A floor-standing vacuum station has a rectangular steel base frame, 1,200 mm deep. This part closes it on the left and on the right, between the front and back rails.

- Front and back rails: tube 38.1 mm wide and 63.5 mm high, ends cut at 45°.
- Posts 38.1 mm square stand on all four corners.
- On the left, two rack uprights stand on the rail, 109 and 301 mm from the frame's front. They carry half of a rack of about 24 kg, or 118 N.
- Also on the left, a cross member 38.1 mm square meets the inner side at 357 mm, flush with the top.
- On the right, an optional cover drops in with two pins, for holes of 12 mm in the top, 322 and 803 mm from the front.
- At most 4 kg each.
- Indoor workshop; 60 a year.

The rail has to close the corners of the frame, carry the rack's left side and locate a cover, within 4 kg.

I saw it from S235 tube of 38.1 x 63.5 mm, the section of the rails it meets, so the 45° mitres match all round and no tube end stays open. It is 1,200 mm long on the outside and is welded, then powder-coated with the frame.

The wall is 2 mm, which gives about 3.5 kg. A 4 mm wall would nearly double that and break the limit. Strength allows the thin wall: with all 118 N at the rear upright the bending moment is 118 x 282 x 880 / 1,162 = 25 N m, and on 6,500 mm³ that is about 4 MPa.

The two 12 mm holes go through the top wall only. Both sides use the same drilled rail; on the left the holes stay empty.

The model, in CadQuery:

```python
"""Bottom side rail."""

import cadquery as cq

DEPTH = 1200
TUBE, RAIL_H, TUBE_WALL, TUBE_R = 38.1, 63.5, 2, 3.5
COVER_PIN_D = 12
COVER_PIN_YS = (322, 803)


def holes(d, points, z0, z1):
    """Holes along z."""
    return cq.Workplane("XY", origin=(0, 0, z0)).pushPoints(points).circle(d / 2).extrude(z1 - z0)


def box_section(wide, high, length):
    outer = cq.Workplane("XY").box(length, wide, high).edges("|X").fillet(TUBE_R)
    inner = (
        cq.Workplane("XY")
        .box(length, wide - 2 * TUBE_WALL, high - 2 * TUBE_WALL)
        .edges("|X")
        .fillet(TUBE_R - TUBE_WALL)
    )
    return outer.cut(inner)


def mitred_tube(length, high):
    """Tube along x, about its middle, with its long side toward -y."""
    middle = (length - TUBE) / 2
    mitre = (
        cq.Workplane("XY")
        .polyline([
            (-middle - TUBE, -TUBE),
            (middle + TUBE, -TUBE),
            (middle - TUBE, TUBE),
            (-middle + TUBE, TUBE),
        ])
        .close()
        .extrude(high, both=True)
    )
    return box_section(TUBE, high, length + TUBE).intersect(mitre)


rail = mitred_tube(DEPTH, RAIL_H).cut(
    holes(COVER_PIN_D, [(y - DEPTH / 2, 0) for y in COVER_PIN_YS], 0, RAIL_H / 2)
)

result = rail
```
